A robot's dust bin needs a hinged lid, by which the user also lifts the bin, about 0.4 kg when full. The origin is the middle of the bin's rim; y points to the rear.

- Rim: 172.2 x 47.2 mm, corners of 4.5 mm. A 1.5 mm foam ring, 3.1 mm wide, is to be squeezed to 1.0 on it.
- Hinges: 2 mm pins at x ±62, y 26.2, z 0, between ears 4.3 mm apart. The lid opens by 100 degrees and must stop there.
- The front wall has ledges at x ±62, 8 mm wide; their undersides, at z -9.4, reach 0.7 mm beyond the rim. The room for the catches reaches 6 mm beyond the rim, 13 mm wide and down to z -15; at each hinge it reaches 6.6 mm beyond the rim, just as wide and deep.
- A filter, 72 mm wide, stands from y 10 to 19 with its top at z -1.9. It must stay down and pressed rearward.
- Above, 4.6 mm are free.
- The user should see how full the bin is. 50,000 a year.

To show the dust, the lid is clear polycarbonate, injection moulded, 1.8 mm thick. A handle has no room above, so two pockets 11 mm deep sink into the lid. Finger and thumb pinch the 10 mm bridge between them.

At the front, two catches 7 mm wide hook under the ledges and end in tabs for the thumbs. Each is about 1.4 mm thick and 10.4 long and bends by 0.6 mm: 1.5 x 1.4 x 0.6 / 10.4² = 1.2% strain, which polycarbonate bears repeatedly. A window above each hook lets the mould form it without a slide.

The hinge knuckles are 4 mm wide with a 2.2 mm bore. Their heel meets the bin's wall at 100 degrees. Someone will lean on the open lid, so a rib runs over each knuckle and 16 mm into the lid.

Underneath, a rib just inside the foam stiffens the edge. One short rib holds the filter down, and a deeper one stands before its front face.

The part in FreeCAD (millimetres):

```python
"""Bin lid, closed, in the robot's coordinates: the middle of the bin's rim lies at (0, 38.5, 69.4)."""

import math
import FreeCAD as App
import Part
from FreeCAD import Vector


def polar(r, angle, about=(0, 0)):
    return about[0] + r * math.cos(math.radians(angle)), about[1] + r * math.sin(math.radians(angle))


def turned(point, angle, about=(0, 0)):
    x, y = point[0] - about[0], point[1] - about[1]
    return polar(math.hypot(x, y), math.degrees(math.atan2(y, x)) + angle, about)


THIN = 1.6
DRAFT = 0.6
LEAN = math.tan(math.radians(DRAFT))
SHELF_Z = 22.2
BIN, BIN_RIM, BIN_LID_Z, BIN_TOP = (-85.6, 85.6, 15.4, 61.6), 69.4, 70.4, 72.2
BIN_FLARE = (BIN_RIM - SHELF_Z) * LEAN
BIN_FRONT, BIN_REAR, BIN_EAR_X, BIN_CATCH_Z = BIN[2] - BIN_FLARE, BIN[3] + BIN_FLARE, 62, 60
BIN_HINGE = (BIN_REAR + 2.6, BIN_RIM)
BIN_OPENS = 100
FILTER, FILTER_Z = (-36, 36, 48.5, 57.5), (23.8, 67.5)


def grown(box, by):
    return box[0] - by, box[1] + by, box[2] - by, box[3] + by


def at_catches(width, inner, outer):
    """A box at each catch of the bin's lid, from inner to outer beyond the front wall."""
    return both_sides((BIN_EAR_X - width / 2, BIN_EAR_X + width / 2, BIN_FRONT - outer, BIN_FRONT - inner))


def both_sides(*boxes):
    return [b for x0, x1, y0, y1 in boxes for b in ((x0, x1, y0, y1), (-x1, -x0, y0, y1))]


def rectangle(z, box, r=0):
    """The wire of a rectangle, given as x0, x1, y0, y1, with corners of radius r."""
    x0, x1, y0, y1 = box
    if not r:
        return Part.makePolygon([Vector(x, y, z) for x, y in ((x0, y0), (x1, y0), (x1, y1), (x0, y1), (x0, y0))])
    corners = [(x1 - r, y1 - r, 0), (x0 + r, y1 - r, 90), (x0 + r, y0 + r, 180), (x1 - r, y0 + r, 270)]
    arcs = [Part.makeCircle(r, Vector(x, y, z), Vector(0, 0, 1), a, a + 90) for x, y, a in corners]
    edges = []
    for arc, following in zip(arcs, arcs[1:] + arcs[:1]):
        edges += [arc, Part.makeLine(arc.valueAt(arc.LastParameter), following.valueAt(following.FirstParameter))]
    return Part.Wire(edges)


def block(z, box, height, r=0, taper=0):
    """A rectangle run from z by height, narrower towards its end if it has a taper."""
    if taper:
        inset = abs(height) * math.tan(math.radians(taper))
        end = rectangle(z + height, grown(box, -inset), r - inset if r else 0)
        return Part.makeLoft([rectangle(z, box, r), end], True, True)
    return Part.Face(rectangle(min(z, z + height), box, r)).extrude(Vector(0, 0, abs(height)))


def across(points, x0, x1):
    """A polygon of (y, z) points run along x."""
    wire = Part.makePolygon([Vector(x0, y, z) for y, z in [*points, points[0]]])
    return Part.Face(wire).extrude(Vector(x1 - x0, 0, 0))


def drafted(x0, x1, z, tall):
    """The space between two ends that are drafted away from the height z."""
    inset = tall * LEAN
    points = [(x0, z), (x0 + inset, z + tall), (x1 - inset, z + tall), (x1, z), (x1 - inset, z - tall), (x0 + inset, z - tall), (x0, z)]
    return Part.Face(Part.makePolygon([Vector(x, 0, h) for x, h in points])).extrude(Vector(0, 100, 0))


BIN_LID_WINDOWS, CATCH_WIDTH = at_catches(8, -0.1, 1), 7
THUMB_TAB = [(2.3, BIN_LID_Z), (2.45, BIN_CATCH_Z - 1.6), (5.2, BIN_CATCH_Z - 4.4)]  # the outer face of a catch, by its distance from the wall
HINGE_RIB, HINGE_RIB_LENGTH = 1.4, 16  # a rib over each knuckle bears a push on the open lid

grips = both_sides((5, 23, 25, 44))
rib, front = grown(BIN, BIN_FLARE - 3.3), FILTER[2] - 0.1
hook = [(1, BIN_LID_Z), *THUMB_TAB, (4.3, BIN_CATCH_Z - 5.3), (1.2, BIN_CATCH_Z - 2.4), (0.1, BIN_CATCH_Z - 0.5), (0.1, BIN_CATCH_Z), (0.88, BIN_CATCH_Z)]
hinge_y, hinge_z = BIN_HINGE
heel = turned((BIN_REAR - 2.8 * LEAN, hinge_z - 2.8), BIN_OPENS, BIN_HINGE)  # it meets the wall when the lid is open

thick = BIN_TOP - BIN_LID_Z
lid = block(BIN_LID_Z, grown(BIN, BIN_FLARE), thick, r=4 + BIN_FLARE)
lid = lid.multiFuse([block(BIN_LID_Z, b, thick, r=1) for b in at_catches(11.6, -2, THUMB_TAB[0][0])])
for window in BIN_LID_WINDOWS:
    lid = lid.cut(block(BIN_LID_Z, window, thick))
lid = lid.removeSplitter()

# Catches that the thumbs pull open, and the knuckles of the hinges
parts = []
knuckle = [(BIN_REAR - 1, BIN_TOP), (heel[0] + 0.05, BIN_TOP), heel, (hinge_y, hinge_z - 2.1), (hinge_y - 2.1, hinge_z), (hinge_y - 2.3, BIN_LID_Z), (BIN_REAR - 1, BIN_LID_Z)]
hinge_rib = [(BIN_REAR - HINGE_RIB_LENGTH, BIN_TOP), (heel[0] + 0.05, BIN_TOP), (hinge_y, BIN_TOP + HINGE_RIB), (BIN_REAR - 4, BIN_TOP + HINGE_RIB)]
for x in BIN_EAR_X, -BIN_EAR_X:
    parts.append(across([(BIN_FRONT - out, z) for out, z in hook], x - CATCH_WIDTH / 2, x + CATCH_WIDTH / 2))
    pin = Vector(x - 3, hinge_y, hinge_z)
    hinge = Part.makeCylinder(2.2, 6, pin, Vector(1, 0, 0))
    hinge = hinge.multiFuse([across(knuckle, x - 3, x + 3), across(hinge_rib, x - 3, x + 3)])
    hinge = hinge.cut(Part.makeCylinder(1.1, 6, pin, Vector(1, 0, 0))).removeSplitter()
    parts.append(hinge.common(drafted(x - 2, x + 2, BIN_LID_Z, 6)))

# Stiffening rib inside the gasket, and ribs that hold the filter down and against its seal
down = FILTER_Z[1] + 0.1 - BIN_LID_Z
parts.append(block(BIN_LID_Z, rib, down, r=2.4).cut(block(BIN_LID_Z, grown(rib, -1.2), down, r=1.2)))
parts.append(block(BIN_LID_Z, (-30, 30, front + 4, front + 5.2), down))
parts.append(block(BIN_LID_Z, (-30, 30, front - 1.3, front), -6, taper=2))
parts += [block(BIN_LID_Z, grown(grip, THIN), -11, r=5.6, taper=3) for grip in grips]  # pockets for finger and thumb
lid = lid.multiFuse(parts).removeSplitter()
for grip in grips:
    lid = lid.cut(block(BIN_TOP, grip, -11.2, r=4, taper=3))

result = lid.removeSplitter()
Part.show(result)
```
